Between a robot's 3 mm deck and its distance sensor stands this small foot, 3,000 a year, used indoors. With the datum on the deck at the middle of the foot's front face, 2.9 x 9.5 mm screws come up through the deck at x = ±6, 4.5 mm behind that face. The sensor's lug bears on the face: it is 6 mm thick and 7.4 high, with three 4.8 mm holes at 8 mm pitch, 6.95 mm above the deck, and it is held from the front by 2.2 x 6.5 mm screws with 0.5 mm washers; a pupil may lift the car by the sensor, a 6 N pull about 8 mm ahead of the face, and the sensor's plugs pass over the foot from 19 mm above the deck.

The lug's outer holes give the best hold against twisting, so two pegs, 16 mm apart, enter them. They are 4.6 mm in diameter for an easy fit and 5.7 mm long. Ending 0.3 mm short of the lug's face, they let the washers clamp the lug and not the pegs.

The body is 24 x 9 mm and 10.65 high, level with the lug's top, and stays well below the plugs. A 6 N pull tips it about its rear edge: 6 x 17 / 4.5 is about 23 N, or 11 N for each deck screw, which has 6.5 mm of thread in the plastic.

It is moulded in ABS. Hollows from below keep the walls near 1.6 mm and leave solid blocks, 5.2 mm wide, round the deck screws. The pegs point forward, across the mould's opening, so one slide forms the front face with both pegs and their pilot holes.

The part in CadQuery (millimetres):

```python
"""Ranger mount. Stands on the lower deck behind the lug; its front face is y = 0."""

import math
import cadquery as cq

DRAFT, CORE_DRAFT = 0.75, 0.55  # moulded walls; moulded holes and shafts, degrees
WALL = 1.6
SMALL_PILOT = 1.75
LARGE_PILOT = 2.3
LARGE_BOSS = 5.8
TYRE_D = 40
RUN = 0.2
AXLE_Z = TYRE_D / 2
BOLT_PITCH = 17.5
BLOCK_EDGE = 3
BLOCK_H = BOLT_PITCH + 2 * BLOCK_EDGE
DECK_T = 3
UNDERSIDE = AXLE_Z + BLOCK_H / 2
LOWER_TOP = UNDERSIDE + DECK_T
GRID = 8
RANGER_H = 23.2
RANGER_Z = 57
BEAM_W, BEAM_T, BEAM_HOLE = 7.4, 6, 4.8  # building-block beam, holes on the 8 mm grid
BEAM_Y = -RANGER_H / 2 - BEAM_W / 2
MOUNT_L, MOUNT_D, MOUNT_SCREW_PITCH = 24, 9, 12
MOUNT_PEG_Z = RANGER_Z + BEAM_Y - LOWER_TOP
MOUNT_PEG_L = BEAM_T - 0.3
SIDES = (1, -1)  # the robot's left, then its right


def pair(pitch, y=0):
    return [(side * pitch / 2, y) for side in SIDES]


def lean(height, degrees=DRAFT):
    return height * math.tan(math.radians(degrees))


def cored_hole(plane, spots, diameter, depth):
    """Moulded holes along the plane's normal, to cut. They narrow with depth and have their diameter halfway."""
    cone = cq.Solid.makeCone(
        diameter / 2 + lean(depth / 2, CORE_DRAFT),
        diameter / 2 - lean(depth / 2, CORE_DRAFT),
        depth,
    )
    return cq.Workplane(plane).pushPoints(spots).eachpoint(lambda loc: cone.moved(loc), True)


height, root = MOUNT_PEG_Z + BEAM_W / 2, (BEAM_HOLE - RUN) / 2 + lean(BEAM_T / 2, CORE_DRAFT)

front = (
    cq.Workplane("XZ")
    .polyline([
        (-MOUNT_L / 2, 0),
        (MOUNT_L / 2, 0),
        (MOUNT_L / 2 - lean(height), height),
        (-MOUNT_L / 2 + lean(height), height),
    ])
    .close()
    .extrude(-MOUNT_D)
)
mount = (
    cq.Workplane("YZ")
    .polyline([(0, 0), (MOUNT_D, 0), (MOUNT_D - lean(height), height), (0, height)])
    .close()
    .extrude(MOUNT_L / 2, both=True)
    .intersect(front)
)

pockets = (
    cq.Sketch()
    .rect(MOUNT_L - 2 * WALL, MOUNT_D - 2 * WALL)
    .push(pair(MOUNT_SCREW_PITCH))
    .rect(LARGE_BOSS - 0.6, MOUNT_D, mode="s")
)
mount = mount.cut(
    cq.Workplane("XY", origin=(0, MOUNT_D / 2, 0))
    .placeSketch(pockets)
    .extrude(height - WALL, taper=DRAFT)
)
mount = mount.cut(
    cored_hole(cq.Plane.XY(), pair(MOUNT_SCREW_PITCH, MOUNT_D / 2), LARGE_PILOT, height)
)

tip, edge = root - lean(MOUNT_PEG_L, CORE_DRAFT), 0.4
peg = (
    cq.Workplane("XY", origin=(GRID, 0, MOUNT_PEG_Z))
    .polyline([
        (0, 0),
        (root, 0),
        (tip + lean(edge, CORE_DRAFT), edge - MOUNT_PEG_L),
        (tip - edge, -MOUNT_PEG_L),
        (0, -MOUNT_PEG_L),
    ])
    .close()
    .revolve(360, (0, 0, 0), (0, 1, 0))
)
mount = mount.union(peg).union(peg.translate((-2 * GRID, 0, 0)))

peg_ends = cq.Plane(origin=(0, -MOUNT_PEG_L, MOUNT_PEG_Z), xDir=(1, 0, 0), normal=(0, 1, 0))
mount = mount.cut(cored_hole(peg_ends, pair(2 * GRID), SMALL_PILOT, MOUNT_PEG_L + 1))

result = mount
```
